An upper vanity drawer has a notch in its back so that it can close round the basin's waste. This part is the notch's left wall. It keeps the contents out and stiffens the floor's cut edge, which may put up to 75 N on it.

From the back of the drawer front (x), the drawer's middle (y) and the front's lower edge (z):
- The notch must stay clear up to y = 52.
- The floor's upper face is at z = 40, cut away inside y = 52, with one countersunk hole at (215, 58) for a 3.5 x 30 screw through its 6 mm.
- The notch's cross wall butts on the notch side, from x = 175 to 187, with two 6 x 30 dowels at x = 181, z = 55.5 and 99.5. It takes 22.5 mm of each.
- The drawer's back has its inner face at x = 288 and carries a connector bolt at y = 58, z = 84; the head is caught 34 mm in, and the shank needs 7 mm.

The neighbouring walls end at z = 115. Damp air; 5,000 a year.

The floor's screw and the back's bolt both lie 6 mm outside the notch face, so a 12 mm board takes them in its middle. It is melamine-faced plywood, 113 mm long and 75 mm high, level with its neighbours. The front end and the upper edge show in the open drawer, and I cut both 0.5 mm short for tape.

I bore the face toward the notch, so that the cam can't be seen among the contents. The seat is 15 mm wide and 9.5 mm deep, centred at x = 254, z = 84, with a 7 mm bore from the rear end. One cam is enough to draw the cheek against the back, because the cross wall and the floor screw keep it from turning.

The dowel holes are 8 mm deep, two thirds of the board. The dowels stand 7.5 mm out of the cross wall, which leaves 0.5 mm for glue. The floor's screw gets a 2.5 mm pilot, 26 mm deep, from below.

The model, in FreeCAD:

```python
"""Left cheek, lying flat with its bored face up on z = 0.
x is the brief's x, y is the brief's z, and the brief's y is 52 - z."""

import FreeCAD as App
import Part
from FreeCAD import Vector

BAND = 0.5  # ABS edge band; sizes are as banded, and the boards are cut smaller by it
DOWEL_D = 6
DOWEL_OFF = 22
DOWEL_FACE = 2 / 3
CAM_D, CAM_IN, CAM_FLOOR, CAM_PITCH = 15, 34, 2.5, 32  # seat of a 15 mm cam for a 34 mm connector bolt
BOLT_BORE = 7
PILOT = 2.5
SCREW_L = 30
SLIDE_Z = 68
BOX_T, BOX_Z, BOX_H = 12, 25, 90
BACK_X = (315, 288)
FLOOR_T = 6
FLOOR_Z = 34
WALL_Z = FLOOR_Z + FLOOR_T  # backs and notch walls stand on the floor
WALL_H = BOX_Z + BOX_H - WALL_Z
CAM_Z = (SLIDE_Z - CAM_PITCH / 2, SLIDE_Z + CAM_PITCH / 2)
NOTCH_X = 175
CHEEK_L = BACK_X[1] - NOTCH_X
JOINT_Z = (WALL_Z + WALL_H / 2 - DOWEL_OFF, WALL_Z + WALL_H / 2 + DOWEL_OFF)  # screws and dowels in the walls' ends
CHEEK_SCREW_X = NOTCH_X + 40

FOOT_PILOT_DEEP = SCREW_L - FLOOR_T + 2
CHEEK_DOWELS, CHEEK_CAM = [(NOTCH_X + BOX_T / 2, z) for z in JOINT_Z], (BACK_X[1] - CAM_IN, CAM_Z[1])
CHEEK_BOLT, CHEEK_FOOT = Vector(BACK_X[1], CAM_Z[1], -BOX_T / 2), Vector(CHEEK_SCREW_X, WALL_Z, -BOX_T / 2)

bolt_bore = Part.makeCylinder(BOLT_BORE / 2, CAM_IN, CHEEK_BOLT - Vector(CAM_IN, 0, 0), Vector(1, 0, 0))
foot_pilot = Part.makeCylinder(PILOT / 2, FOOT_PILOT_DEEP, CHEEK_FOOT, Vector(0, 1, 0))

cheek = Part.makeBox(CHEEK_L - BAND, WALL_H - BAND, BOX_T, Vector(NOTCH_X + BAND, WALL_Z, -BOX_T))
for x, y in CHEEK_DOWELS:
    depth = DOWEL_FACE * BOX_T
    cheek = cheek.cut(Part.makeCylinder(DOWEL_D / 2, depth, Vector(x, y, -depth)))
cam_depth = BOX_T - CAM_FLOOR
cheek = cheek.cut(Part.makeCylinder(CAM_D / 2, cam_depth, Vector(*CHEEK_CAM, -cam_depth)))
cheek = cheek.cut(bolt_bore)
cheek = cheek.cut(foot_pilot)

result = cheek
Part.show(result)
```
